This part sits in a robot's head, behind a smoked visor. It carries the display that shows the eyes, and a microphone, and it fastens the visor to the head.

Datum: centre of the head's flat front rim, with distances forward from it.
- Visor: a bowl, oval inside, about 196 × 99 mm near the rim. It may show no screws, and has a 2 mm sound hole 44 mm below centre.
- Head: two 2.9 × 13 tapping screws come from behind at 78 mm left and right of centre and reach 8 mm past the rim.
- Display: 128 × 64 × 10 mm, 60 g, its centre 3 mm below the datum. It has M3 threads in its back at ±56 mm across and ±24 mm up and down. Its plugs enter from behind, 2 and 25 mm to one side.
- Microphone: Ø4 × 3 mm.
- One per robot, 100 a year.

Everything here hangs on one flat plate, so the mask is a 3 mm oval cut to the visor's inner surface with 0.1 mm for glue. It is sintered in PA12, as posts and a sound tube grow from the plate in one piece. Black nylon also keeps stray light from showing through the visor.

The display lies on the front of the plate and four M3 screws come through from behind. A 90 × 36 mm window behind it leaves room for both plugs and still keeps material round the screws.

Two Ø8 posts stand 11 mm forward at ±78 mm. Their pilot holes are 9 mm deep for the 8 mm that the screws reach, so the points never show. These screws pull mask and visor to the head together, and the visor itself needs no visible fixing.

The microphone sits in a 4.1 mm bore in a Ø7 tube, which leads to the visor's sound hole through a 3 mm passage.

The part in CadQuery (millimetres):

```python
"""Face mask. The centre of the head's front rim lies at y = -29; forward is -y and up is z."""

import math
import cadquery as cq

GLUE = 0.1
COVER_WALL = 2.5
VISOR_ROWS = [(-22, 103, 54), (-36, 99, 51), (-47, 81, 41), (-52.5, 46, 23), (-53.5, 12, 6)]  # depth, half width, half height
HEAD_FULL = 3.4
EYE_Z = -3
MASK_T = 3
Y = cq.Vector(0, 1, 0)

VISOR_FIX = [(-78, 0), (78, 0)]  # from the back of the head
DISPLAY_FIX = [(x, EYE_Z + z) for x in (-56, 56) for z in (-24, 24)]
MICROPHONE = (0, -44)


def rounded_end(half, reach, full, count=16):
    """Points of half a superellipse, from +half round to -half."""
    turns = [math.pi * k / count for k in range(count + 1)]
    sizes = [(abs(math.cos(t)) ** full + abs(math.sin(t)) ** full) ** (-1 / full) for t in turns]
    return [(half * r * math.cos(t), reach * r * math.sin(t)) for t, r in zip(turns, sizes)]


def oval(y, half, high):
    upper = rounded_end(half, high, HEAD_FULL)[:-1]
    return [cq.Vector(-s * u, y, s * v) for s in (1, -1) for u, v in upper]


def skin(rings, wall, axis):
    """A smooth solid through rings of points; with a wall, the room that lies that far inside it."""
    count, last, moved = len(rings[0]), len(rings) - 1, []
    for j, ring in enumerate(rings):
        normals = []
        for i, point in enumerate(ring):
            steps = [(b - a).normalized() for a, b in ((ring[i - 1], point), (point, ring[(i + 1) % count]))]
            rises = [rings[k + 1][i] - rings[k][i] for k in (j - 1, j) if 0 <= k < last]
            rise = sum((r * (1 / r.Length**2) for r in rises), cq.Vector())
            normals.append((steps[0] + steps[1]).cross(rise).normalized())
        centre = sum(ring, cq.Vector()) * (1 / count)
        way = math.copysign(wall, normals[0].dot(ring[0] - centre))
        level = sum(n.dot(axis) for n in normals) / count
        if j in (0, last):
            target = math.copysign(1, level) if abs(level) > 0.7 else level
            normals = [n + axis * (target - n.dot(axis)) for n in normals]
        moved.append([point - n * way for point, n in zip(ring, normals)])
    wires = [
        cq.Wire.assembleEdges([cq.Edge.makeSpline(ring, periodic=True, parameters=list(range(count + 1)))])
        for ring in moved
    ]
    return cq.Solid.makeLoft(wires)


def face(wall=0):
    return cq.Workplane(obj=skin([oval(*row) for row in VISOR_ROWS], wall, Y))


back = -29
window = (
    cq.Workplane("XZ", origin=(0, back, EYE_Z))
    .rect(90, 36)
    .extrude(11)
    .edges("|Y")
    .fillet(4)
)

# plate with the screw and microphone bosses, trimmed to the inside of the visor
mask = (
    cq.Workplane("XZ", origin=(0, back, 0))
    .rect(240, 140)
    .extrude(MASK_T)
    .pushPoints(VISOR_FIX)
    .circle(8 / 2)
    .extrude(11)
    .pushPoints([MICROPHONE])
    .circle(7 / 2)
    .extrude(20)
    .intersect(face(COVER_WALL + GLUE))
    .cut(window)
)

# microphone seat and sound hole, pilot holes, display screw holes
result = (
    mask
    .pushPoints([MICROPHONE])
    .circle((4 + GLUE) / 2)
    .cutBlind(10)
    .pushPoints([MICROPHONE])
    .circle(3 / 2)
    .cutBlind(25)
    .pushPoints(VISOR_FIX)
    .circle(2.3 / 2)
    .cutBlind(9)
    .pushPoints(DISPLAY_FIX)
    .circle(3.4 / 2)
    .cutBlind(MASK_T)
)
```
